A drone's electronics cover needs a seal against spray where it stands on the centre frame, and it is lifted off for service many times. The frame offers a flat rim 4 mm wide, an octagon 232 mm across its flats and 236 mm across its diagonals, with a rear niche of ±38 mm about the centreline whose front edge lies 91 mm behind the centre; the cover's foot is 1.8 mm wide, runs 1 mm inside the rim's outer edge, and is held 1 mm above the rim by its own bosses. Six slots, open at the bottom, cut through the foot: one 17.2 mm wide over each of the four arm tubes, which are 16 mm thick and pass 8 mm above the rim on the diagonals, and two 12 mm wide at the niche's front edge, 27 mm either side of the centreline, which are filled by cable gates bonded to the frame behind the seal. The four screws are small and the cover is thin, so the seal must close with little force; 50 are needed a year.

A light cover cannot squeeze solid rubber evenly between four screws, so I use soft closed-cell foam, which also soaks up no water. It is 1.5 mm thick and is pressed to the 1 mm gap, a third of its height.

The ring is 3.9 mm wide and covers nearly the whole rim. That leaves 0.9 mm outside the cover's foot and 1.2 mm inside it, enough for small errors in placing either piece.

It is one closed ring that follows the niche, so there is no butt joint to leak. A laser cuts it from self-adhesive sheet without a die. Bonded to the frame, it stays put when the cover comes off.

A flat ring alone does not close the four arm slots. Nothing presses it there, and 6.5 mm stays open between the foam and each tube, screened only by the arm's root 1.5 mm outside the cover. So a block of the same foam stands on the ring in each slot, cut by laser from 4 mm sheet and glued on before the arm is fitted. A hollow of 8 mm radius in its top leaves 7.5 mm of foam under the tube, which squeezes it by 1 mm. The block is 18 mm wide at its foot, so the slot presses its sides, and 16.4 mm at its top, so the cover slides over it without catching. It is 12.5 mm high and ends 2 mm below the tube's middle, as higher tips would be too thin to last.

Above the blocks the cover stands 0.6 mm clear of each tube, and foam on the rim cannot reach there. I ask the arm tube's designer for a strip of self-adhesive foam, 1 mm thick, 4 mm wide and 29 mm long, laid over the tube 6 mm from its inner end, from one tip of the block to the other. The cover presses it to 0.6 mm.

CAD program (FreeCAD, mm):

```python
"""Cover gasket. Closed-cell foam on the frame's rim"""

import math
import FreeCAD as App
import Part
from FreeCAD import Vector

RIM = 10
NICHE_HALF, NICHE_Y = 38, -91
GASKET_T, GASKET_FREE = 1, 1.5  # squeezed, and as cut
FRAME_DIAGONAL, RIM_WALL = 118, 4
ARM_ANGLES, ARM_D, ARM_Z = (45, 135, 225, 315), 16, 26
FILLER_FOOT, FILLER_TOP = 9, 8.2  # half widths of the block in each arm slot
FILLER_DROP, FILLER_SQUEEZE = 2, 1  # its top under the tube's middle, and what the tube presses it by
COVER_ROWS = [(RIM + GASKET_T, 115, 115, 115, 64.5, 64.5), (62, 115, 115, 115, 64.5, 64.5), (90, 60, 58, 88, 22, 5), (122, 54, 6, 85, 12, 4)]


def prism(points, low, high, radius):
    corners = [Vector(x, y, low) for x, y in points]
    solid = Part.Face(Part.makePolygon(corners + corners[:1])).extrude(Vector(0, 0, high - low))
    upright = [e for e in solid.Edges if abs(e.Vertexes[0].Z - e.Vertexes[-1].Z) > (high - low) / 2]
    return solid.makeFillet(radius, upright)


_, half, _, _, cut, _ = COVER_ROWS[0]
outlines = []
for inset in (-0.9, 3):
    edge, corner, niche = half - inset, half - cut - inset * (math.sqrt(2) - 1), 1 + inset
    right = [(NICHE_HALF + niche, NICHE_Y + niche), (NICHE_HALF + niche, -edge), (corner, -edge), (edge, -corner), (edge, corner), (corner, edge)]
    outlines.append(prism(right + [(-x, y) for x, y in reversed(right)], 0, GASKET_FREE, 3.5))
outer, inner = outlines
gasket = outer.cut(inner)

# a block under each arm's tube fills the slot in the cover
axis = ARM_Z - RIM
top = axis - FILLER_DROP
start = FRAME_DIAGONAL - RIM_WALL
profile = [(-FILLER_FOOT, GASKET_FREE), (FILLER_FOOT, GASKET_FREE), (FILLER_TOP, top), (-FILLER_TOP, top)]
corners = [Vector(start, y, z) for y, z in profile]
filler = Part.Face(Part.makePolygon(corners + corners[:1])).extrude(Vector(RIM_WALL, 0, 0))
tube = Part.makeCylinder(ARM_D / 2, 2 * FRAME_DIAGONAL, Vector(0, 0, axis + FILLER_SQUEEZE), Vector(1, 0, 0))
filler = filler.cut(tube)
fillers = [filler.rotated(Vector(0, 0, 0), Vector(0, 0, 1), angle) for angle in ARM_ANGLES]

result = gasket.multiFuse(fillers).removeSplitter()
Part.show(result)
```
